This piece closes the top of a coffin's end wall and receives the pin that locks the sliding lid. Measure down from the wall's top and sideways from its middle.

The wall is 28 mm thick. Uprights stand 103 mm to each side. A 12 mm wooden panel shows up to 95 mm below the top; it goes on 11 mm higher, hidden, and needs room to swell.

The pin comes straight down at the middle of length and thickness. It is 9.5 mm round, with a slit that leaves 6 mm of its width to bear across the wall's thickness. From 25.5 mm down, two springy prongs swell it to 10.6 mm, and its tip is at 36.5 mm. It must snap in, hold by itself and pull out by hand, without tools. A tug on the locked lid puts 200 N sideways on it, outward across the wall's thickness.

Quantity: 300 a year.

The hole decides this part. The pin needs a close bore to take the sideways load and a step for its prongs to spring under. I bore 10 mm from the top, 26 mm deep, and meet it with a 12 mm bore from the lower edge. Two ordinary drills make the step, with no undercutting tool. At 200 N the close bore sees an average of 200 / (6 × 25.5) = 1.3 MPa, which pine carries easily, and 8 mm of wood remains on each side of the wide bore.

The rest is a plain sawn pine rail, 206 × 95 × 28 mm. A groove 14 mm deep runs the full length of its lower edge and leaves the panel 3 mm to swell. Two 10 mm dowel holes in each end, 25 and 65 mm below the top, join the uprights.

The part in OpenSCAD (millimetres):

```openscad
// End top rail.

$fn = 96;

WALL = 28;
WALL_H = 410;
END_RAIL_L = 206;
LINTEL = 315;
PANEL_T = 12;
PANEL_PLAY = 0.4;
GROOVE = 14;  // depth of a groove
DOWEL_D = 10;
BORE = 21;
RAIL_DOWELS = [25, 65];  // from the outer edge of a wall rail
PIN_HOLE = 10;
PIN_BITE = 26;
PIN_RELIEF = 12;
SIDES = [1, -1];

height = WALL_H - LINTEL;
eps = 0.01;

// Grooved edge at z = 0; the rail stands above it
module piece() {
    difference() {
        translate([-END_RAIL_L / 2, -WALL / 2, 0])
            cube([END_RAIL_L, WALL, height]);
        groove();
    }
}

module groove() {
    width = PANEL_T + PANEL_PLAY;
    translate([-END_RAIL_L / 2 - eps, -width / 2, -eps])
        cube([END_RAIL_L + 2 * eps, width, GROOVE + eps]);
}

module dowels() {
    for (s = SIDES, z = RAIL_DOWELS)
        translate([s * END_RAIL_L / 2, 0, height - z])
            rotate([0, -s * 90, 0])
                translate([0, 0, -eps])
                    cylinder(d = DOWEL_D, h = BORE + eps);
}

module pin() {
    translate([0, 0, height - PIN_BITE - eps])
        cylinder(d = PIN_HOLE, h = PIN_BITE + 2 * eps);
}

module relief() {
    translate([0, 0, -eps])
        cylinder(d = PIN_RELIEF, h = height - PIN_BITE + eps);
}

difference() {
    piece();
    dowels();
    pin();
    relief();
}
```
